A latch knob turns on a screw that passes through a glass door. Something must keep the metal off the glass and give the knob's spring a face to rub on.

Datum: the glass's inner face, toward the chamber.

- The glass is 5 mm thick with a 10 mm hole. A metal plate closes the hole on the outer face.
- The screw's shoulder is 6 mm in diameter; its head's underside is 2.8 mm inside the datum face.
- Under the head lies a wave washer, 6.2 × 10 mm. It must be pressed to 0.9 mm, where it gives 40 N and holds the knob where it is put.
- An O-ring, 5.5 × 2.5 mm, seals the shoulder in the same hole and needs about 3 mm of its length.
- Motion: 90°, many times a day, without grease that could reach the cultures.
- Saturated air at 37 °C, ethanol, dry heat at 180 °C.
- 1,500 a year.

The part has to bear 180 °C, run dry and be softer than glass. PTFE would creep under the washer's steady 40 N; PEEK holds its thickness. I turn, drill and part it from bar in one set-up.

The flange's thickness follows from the stack: 2.8 mm to the screw's head less 0.9 mm for the washer is 1.9 mm. It has to be held closely, since it sets the spring's force and so the feel of the knob.

At 13 mm in diameter the flange overlaps the 10 mm hole by 1.5 mm all round. The 40 N then press on about 54 mm² of glass, 0.7 MPa, and the 10 mm washer lies wholly on plastic.

A spigot of 9.8 mm centres the bush in the glass with 0.2 mm of play. It is only 1.5 mm long, because the other 3.5 mm of the hole belong to the O-ring. A 0.3 mm chamfer leads it in. The bore is 6.1 mm, free on the shoulder.

CAD program (CadQuery, mm):

```python
"""Latch bush."""

import cadquery as cq

LATCH_BUSH = (6.1, 9.8, 1.5, 13, 1.9)  # bore, diameter, length, flange and its thickness; an O-ring fills the rest of the pane's hole


def make_bush(bore, d, length, flange_d, flange_t):
    return (
        cq.Workplane("XY")
        .circle(flange_d / 2)
        .extrude(flange_t)
        .faces("<Z")
        .workplane()
        .circle(d / 2)
        .extrude(length)
        .faces("<Z")
        .edges()
        .chamfer(0.3)
        .faces("<Z")
        .workplane()
        .hole(bore)
    )


result = make_bush(*LATCH_BUSH)
```
